Please draw the arm used throughout the lift of our rack-carrying robot. There are eight in each machine, 8,000 a year, on two cross tubes.

Datum: the tube's axis. The tube is 48 mm outside, and the arm must be fixed to it permanently. At 70 mm from the axis the arm holds a lined bush, 18.04 mm outside and 20 mm long, for a 16 mm pin. At the pin the arm works between two flat plates 21 mm apart.

The arm swings 25.4 degrees either side of its middle position. On the arms that carry the load that position is level, and the chassis floor lies 53 mm below the tube's axis. The highest load at the pin is 6.5 kN, in a hard stop with the rack raised; take it as square to the arm. Each tube carries two pairs of arms: one carries the load, and the other, which drives the tube, stands 77.2 degrees above it. The two pins of each pair must line up with each other.

The arm is flat and short and must be joined to a steel tube, so it is cut from weldable S355 plate. It is faced to 20 mm, the bush's length, which leaves 0.5 mm each side between the neighbouring plates.

Two round eyes are joined by their tangents. The large one has a 34 mm radius round a 48.4 mm hole, which slips over the tube for welding. The small one has a 19 mm radius and leaves 10 mm of steel round the bush. At the bottom of the swing the pin is 53 − 30 = 23 mm above the floor, so this eye clears it by 4 mm.

Beside the tube the section is 59 mm high. The load bends it with 6.5 kN × 46 mm = 299 N m, about 26 MPa. Welding pulls the arms out of line, so the bush holes are reamed to 18 mm afterwards, each pair in line along the tube.

The model, in CadQuery:

```python
"""Lever."""

import math

import cadquery as cq

LEAD_IN = 0.5
PLATE_T = 20
TUBE_D = 48
END_PLAY = 0.2
LEVER_R = 70
LEVER_HUB_R = 34
EYE_R = 19
PIN_BUSH_D = 18


def arm_outline(length, r0, r1):
    """Two eyes joined by their tangents."""
    s = (r0 - r1) / length
    c = math.sqrt(1 - s * s)
    return (
        cq.Workplane("XY")
        .moveTo(r0 * s, r0 * c)
        .threePointArc((-r0, 0), (r0 * s, -r0 * c))
        .lineTo(length + r1 * s, -r1 * c)
        .threePointArc((length + r1, 0), (length + r1 * s, r1 * c))
        .close()
    )


lever = (
    arm_outline(LEVER_R, LEVER_HUB_R, EYE_R)
    .extrude(PLATE_T / 2, both=True)
    .faces(">Z")
    .workplane(origin=(0, 0, 0))
    .hole(TUBE_D + 2 * END_PLAY)
    .pushPoints([(LEVER_R, 0)])
    .cskHole(PIN_BUSH_D, PIN_BUSH_D + 2 * LEAD_IN, 90)
)

result = lever
```
